Two push buttons on the back of a hearing protector set the volume; one part serves both, so 60,000 are needed a year.

Heights are from the top of the tactile switch's plunger, on the button's axis.
- Plunger: 1.8 mm across, 2 N, 0.25 mm of travel, with its own return.
- Cover: a ledge from 2.1 to 3.2 mm with a 5.8 mm hole. Outside the ledge, a recess 6.8 mm across at its floor; inside, free space to 8 mm across. The cover's outer face crosses the axis at about 3.8 mm.
- The button is fitted from inside, before the cover closes.
- Sweat must not pass, in rest or when pressed.
- A careless 20 N press must not push the part into the housing.
- Fingers must find it without looking.

A hard button would need a separate seal round a moving gap. A soft one can seal with a rim that never moves, so the key is a single TPE grommet of 80 Shore A.

Its neck is 6.0 mm in the 5.8 mm hole. A 6.6 mm head outside and a 7.0 mm flange inside hold it on the 1.1 mm ledge. The head squeezes through the hole at assembly. Its chamfer starts at 6.0 mm, so the soft edge must give 0.1 mm a side before the slope helps. The head then rests on the ledge when someone presses hard.

Only the middle moves. A web 0.6 mm thick joins the rim to a 2 mm stem, which starts right at the plunger. The free ring of web round the button, 1.1 mm wide, bends to let the stem down. A 2.6 mm button stands 0.7 mm above the head for the finger to find.

It is injection-moulded and parted at the flange; the core forms the hollow round the stem. The head is an undercut, 0.3 mm a side over the neck. So the core draws first, and the soft head then strips out of the cavity; it has to give more, 0.4 mm a side, in the cover's hole.

CAD program (CadQuery, mm):

```python
"""Volume key. A soft cap of 80 Shore A: its rim seals in the cover's hole, head and flange hold it on the ledge, and its web lets the button press the plunger"""

import cadquery as cq

PLAY = 0.1
LAND = 0.3
SQUEEZE = 0.2  # on the diameter of soft necks in their holes
KEY_HOLE = 5.8
KEY_FLANGE = 7
KEY_STEM = 2
KEY_WEB = 0.6
KEY_SEAT, KEY_RIM, KEY_H, BUTTON_D = 2.1, 3.8, 4.5, 2.6
KEY_HEAD = 6.6
KEY_LEDGE = KEY_RIM - KEY_WEB


def turned(*outline):
    """A solid about z from (diameter, z) points."""
    return cq.Workplane("XZ").polyline([(d / 2, z) for d, z in outline]).close().revolve(360, (0, 0), (0, 1))


rim, bore, web = KEY_HOLE + SQUEEZE, KEY_HOLE + SQUEEZE - 2 * KEY_WEB, KEY_LEDGE
key = turned((0, 0), (KEY_STEM, 0), (KEY_STEM + PLAY, web), (bore, web), (bore, KEY_SEAT - KEY_WEB), (KEY_FLANGE, KEY_SEAT - KEY_WEB), (KEY_FLANGE, KEY_SEAT),
             (rim, KEY_SEAT), (rim, web), (KEY_HEAD, web), (KEY_HEAD, KEY_RIM - LAND), (KEY_HEAD - 2 * LAND, KEY_RIM),
             (BUTTON_D, KEY_RIM), (BUTTON_D - PLAY, KEY_H), (0, KEY_H))
key = key.faces(">Z").edges("%CIRCLE").fillet(0.4)

result = key
```
